- This piece carries the right waist strap of a worn frame forward from the hip, outside a padded belt.
- Datum: the line where the belt starts to bend forward; f forward, h up. There the belt runs from h = 16 to 106. It bends 50° on a 28 mm radius, then runs straight.
- A hip plate lies 4.5 mm outside the belt, behind the bend. Fixing tape on the belt takes 1.5 mm of that, from f = -39 to -4 and h = 26 to 56.
- M3 threads in the hip plate at (f, h) = (-7.4, 31.8), (-19.5, 41.6), (-31.9, 26.3), their axes tipped 3°.
- A 7.6 mm screw head stands 1.7 mm out of the plate at (-31.7, 55.1).
- Strap: 50 mm webbing, 1 mm thick, centred at h = 61 in front of the bend; 150 N.
- The front end is pulled outward by up to 50 mm each time the belt goes on.
- Sweat; 2,000 needed yearly.

The wing must bend open daily and still hold the strap. I estimate 4 to 5% strain at 50 mm of opening, so I choose unfilled PA6; a glass-filled grade is too brittle for that.

The root is 3 mm thick, which just fills the room between tape and hip plate. Round the bend it grows to 4.5 mm, and ahead of that a large window leaves only a frame. The strap loops through a slot 52 mm long, round a bar 6.5 mm wide. With its ends taken as free, 150 N gives 150 x 52 / 8 = 975 N mm, or about 31 MPa, below the roughly 45 MPa at which damp nylon yields.

It is injection moulded. The mould opens at 25°, halfway through the 50° bend, so both straights lie equally to the pull and window and slot need no slide. The screw holes point another way, so they are drilled and countersunk afterwards. A 9 mm hole clears the screw head. The outer edges are rounded by 0.8 mm.

The model, in build123d:

```python
"""Belt wing right.

x runs to the wearer's left, y rearward and z up. The brief's datum line stands at x = -157.5, y = 2, so f = 2 - y and h = z.
The left wing is drawn, at +x, and mirrored at the end.
"""

import math
from bisect import bisect
from functools import cache
from build123d import *

HIP_X, HIP_Z, WAIST_Z = 169, 365, 362  # the hip axis in the hip plate's outer face, and the belt's datum
LEAN, RAKE, BELT_SLOPE = 3, 18, 18  # the hip plate leans out and back; the belt falls to the front
FINE_DRAFT = 0.6
PLATE_INSIDE = 162
FRAME_SCREWS = [(-4, 61), (20.5, 61), (7.5, 78), (20.5, 78)]  # M4
WING_SCREWS = [(-10, 28), (-6, 43), (13, 38)]  # M3
WEB_W = 50
BELT_X = 157.5
BELT_HIP_Y = 2
BELT_HIP_R = 28
BELT_TURN = 50
WING_T, WING_OFF, WING_PULL, WING_EDGE = 3, 1.5, 25, 0.8  # the wing is of unfilled nylon, and bends open at its thin root when the belt is put on
WING_FRAME_T, WING_RAMP, WING_HEAD_HOLE = 4.5, (12, 24), 9  # it thickens over this stretch to the frame round its window; a hole clears a frame screw's head
WING = [(-42, 16, 6), (58, 12, 6), (73, 92, 25), (81, 113, 6), (16, 113, 12), (-2, 76, 30), (-42, 58, 8)]  # corners (distance from the start of its bend, z, r)
WING_WINDOW = [(26, 19, 3), (47, 18, 3), (61.5, 94, 25), (67.5, 107.5, 4.5), (27, 107.5, 3)]
WING_VENT = [(19, 30, 2), (20, 94, 2), (-5, 56, 3)]
WING_BAR = 6.5
WING_SLOT = 2.8
STRAP_Z = 61
CSK = {3: (6.72, 1.86, 2)}  # ISO 10642: head, its height, key
CLEARANCE = {3: 3.4, 4: 4.5}
sin, cos, tan = (lambda a, f=f: f(math.radians(a)) for f in (math.sin, math.cos, math.tan))
SIDE = {s: Pos(s * HIP_X, 0, HIP_Z) * Rot(0, s * LEAN, 0) * Rot(-RAKE, 0, 0) for s in (1, -1)}
WAIST = Pos(0, 0, WAIST_Z) * Rot(BELT_SLOPE, 0, 0)
SIDE_IN_WAIST = WAIST.inverse() * SIDE[1]


def corners(points):
    """The circles (x, y, r) that round the corners (x, y, r) of an anticlockwise polygon; r is negative at a hollow corner."""
    circles = []
    for before, (x, y, r), after in zip(points[-1:] + points[:-1], points, points[1:] + points[:1]):
        a, b = (Vector(p[0] - x, p[1] - y).normalized() for p in (before, after))
        centre = Vector(x, y) + (a + b).normalized() * (r / sin(a.get_angle(b) / 2))
        circles.append((centre.X, centre.Y, r if a.cross(b).Z < 0 else -r))
    return circles


def tangent(a, b):
    """The outward direction, in degrees, of the line that runs from circle a to circle b."""
    dx, dy = b[0] - a[0], b[1] - a[1]
    return math.degrees(math.atan2(dy, dx) - math.acos((a[2] - b[2]) / math.hypot(dx, dy)))


def contour(circles, grow=0.0):
    """The face inside a band laid anticlockwise round the circles, grown all round."""
    ways = [tangent(a, b) for a, b in zip(circles, circles[1:] + circles[:1])]
    rim = lambda c, a: (c[0] + (c[2] + grow) * cos(a), c[1] + (c[2] + grow) * sin(a))
    edges = []
    for c, following, come, go in zip(circles, circles[1:] + circles[:1], ways[-1:] + ways[:-1], ways):
        turn = (go - come) % 360 - (360 if c[2] < 0 else 0)
        edges += [Edge.make_three_point_arc(rim(c, come), rim(c, come + turn / 2), rim(c, go)), Edge.make_line(rim(c, go), rim(following, go))]
    return Face(Wire(edges))


def drafted(circles, start, end, draft=0.0, grow=0.0, on=Plane.YZ):
    """The contour, drawn from one level of a plane to another, narrowing by the draft."""
    levels = ((start, grow), (end, grow - abs(end - start) * tan(draft)))
    return Solid.make_loft([on.offset(level) * contour(circles, g).outer_wire() for level, g in levels], True)


def post(at, d, start, end, draft=0.0, on=Plane.YZ):
    """A boss or a hole of diameter d at its start."""
    foot, length = Plane(on.from_local_coords((*at, start)), z_dir=on.z_dir * math.copysign(1, end - start)), abs(end - start)
    return Solid.make_cone(d / 2, d / 2 - length * tan(draft), length, foot) if draft else Solid.make_cylinder(d / 2, length, foot)


def countersunk(at, size, head, end):
    """The room for an ISO 10642 screw along x, with the top of its head at x = head."""
    top, hole = CSK[size][0] / 2, CLEARANCE[size] / 2
    side = [(head - 2.5, 0), (head - 2.5, top + 2.5), (head + top - hole, hole), (end, hole), (end, 0)]
    return Pos(0, *at) * Solid.revolve(Face(Wire.make_polygon(side)), 360, Axis.X)


def steps(start, end, count):
    return [start + (end - start) * k / count for k in range(count + 1)]


class Course:
    """A way in plan from (x, y) along a heading: a number runs straight, (angle, radius) bends to the left."""

    def __init__(self, x, y, heading, moves):
        self.legs, self.length = [], 0
        for move in moves:
            length, bend = (math.radians(abs(move[0])) * move[1], math.copysign(1 / move[1], move[0])) if isinstance(move, tuple) else (move, 0)
            self.legs.append((self.length, length, bend, x, y, heading))
            self.length += length
            x, y, heading = self.at(self.length)

    def at(self, s, left=0.0):
        start, _, bend, x, y, heading = self.legs[max(bisect([leg[0] for leg in self.legs], s) - 1, 0)]
        now = heading + math.degrees(bend * (s - start))
        dx, dy = ((sin(now) - sin(heading)) / bend, (cos(heading) - cos(now)) / bend) if bend else ((s - start) * cos(now), (s - start) * sin(now))
        return x + dx - left * sin(now), y + dy + left * cos(now), now

    def place(self, s, left=0.0, z=0.0):
        """x along the way, z up."""
        x, y, heading = self.at(s, left)
        return Pos(x, y, z) * Rot(0, 0, heading)

    def plane(self, s):
        """Square to the way: x to its left, y up."""
        x, y, heading = self.at(s)
        return Plane((x, y, 0), x_dir=(-sin(heading), cos(heading), 0), z_dir=(cos(heading), sin(heading), 0))

    def swept(self, section, start=0.0, end=None, step=7):
        """A solid through the outlines section(s), leg by leg."""
        end, solids = self.length if end is None else end, []
        for first, length, bend, *_ in self.legs:
            a, b = max(first, start), min(first + length, end)
            if b - a > 1e-6:
                places = steps(a, b, max(3, round((b - a) / step)))
                outlines = [section(s) for s in places]
                if any((o.center() - outlines[0].center()).length + abs(o.length - outlines[0].length) > 1e-4 for o in outlines):
                    solids.append(Solid.make_loft([self.plane(s) * o for s, o in zip(places, outlines)]))
                elif bend:
                    solids.append(Solid.revolve(self.plane(a) * Face(outlines[0]), math.degrees(abs(bend) * (b - a)), Axis((*self.at(a, 1 / bend)[:2], 0), (0, 0, bend))))
                else:
                    solids.append(Solid.extrude(self.plane(a) * Face(outlines[0]), self.plane(a).z_dir * (b - a)))
        return solids


def plate_inside(at, face=PLATE_INSIDE):
    """The x at (y, z) of the hip plate's inner face, or of another upright one."""
    return (face - HIP_X - (at[1] * cos(RAKE) - at[0] * sin(RAKE)) * sin(LEAN)) / cos(LEAN)


PLATE_DEEP = -14
WING_BACK, WING_MID = 50, WING_OFF + WING_FRAME_T / 2
WING_COURSE = Course(BELT_X, BELT_HIP_Y + WING_BACK, -90, [WING_BACK, (-BELT_TURN, BELT_HIP_R), 90])
WING_VIEW = Plane((0, 0, 0), x_dir=(sin(WING_PULL), cos(WING_PULL), 0), z_dir=(cos(WING_PULL), -sin(WING_PULL), 0))
WING_SLANT = math.degrees(math.atan2(WING[2][0] - WING[1][0], WING[2][1] - WING[1][1]))
BAR_S = WING[1][0] + (STRAP_Z - WING[1][1]) * tan(WING_SLANT) - WING_BAR / cos(WING_SLANT)


def wing_cut(points, draft):
    """A prism along the wing's pull, through corners on its middle face."""
    seen = [(Vector(*WING_COURSE.at(WING_BACK + s, WING_MID)[:2]).dot(WING_VIEW.x_dir), z, r) for s, z, r in points]
    return drafted(corners(seen[::-1]), 110, 155, draft, 25 * tan(draft), WING_VIEW)


def wing_slot():
    half = WEB_W / 2 + 1.2
    return [(BAR_S + a * cos(WING_SLANT) + b * sin(WING_SLANT), STRAP_Z - a * sin(WING_SLANT) + b * cos(WING_SLANT), 1.1)
            for a, b in ((-WING_SLOT, -half), (0, -half), (0, half), (-WING_SLOT, half))]


@cache
def wing_moulding():
    def section(s):
        t = min(max((s - WING_BACK - WING_RAMP[0]) / (WING_RAMP[1] - WING_RAMP[0]), 0), 1)
        out = WING_OFF + WING_T + (WING_FRAME_T - WING_T) * t * t * (3 - 2 * t)
        return Wire.make_polygon([(WING_OFF, 0), (out, 0), (out, 125), (WING_OFF, 125)])

    with BuildPart() as wing:
        add(WING_COURSE.swept(section, step=2))
        add(wing_cut(WING, FINE_DRAFT), mode=Mode.INTERSECT)
        add([wing_cut(p, -FINE_DRAFT) for p in (WING_WINDOW, wing_slot())], mode=Mode.SUBTRACT)
        outer = [e for face in wing.faces() if face.normal_at().dot(WING_VIEW.z_dir) > 0.5 for e in face.edges()]
        fillet([e for e in outer if outer.count(e) == 1], WING_EDGE)
        add(wing_cut(WING_VENT, -FINE_DRAFT), mode=Mode.SUBTRACT)
    return wing.part


def wing_screw_head(at):
    return plate_inside(at) - WING_T + 0.25


@cache
def make_belt_wing_left():
    with BuildPart() as wing:
        add(wing_moulding())
        add([SIDE_IN_WAIST * countersunk(p, 3, wing_screw_head(p), 0) for p in WING_SCREWS], mode=Mode.SUBTRACT)
        add(SIDE_IN_WAIST * post(FRAME_SCREWS[0], WING_HEAD_HOLE, PLATE_DEEP - 2, 0), mode=Mode.SUBTRACT)
    return wing.part


part = make_belt_wing_left()

result = mirror(part, about=Plane.YZ)
```
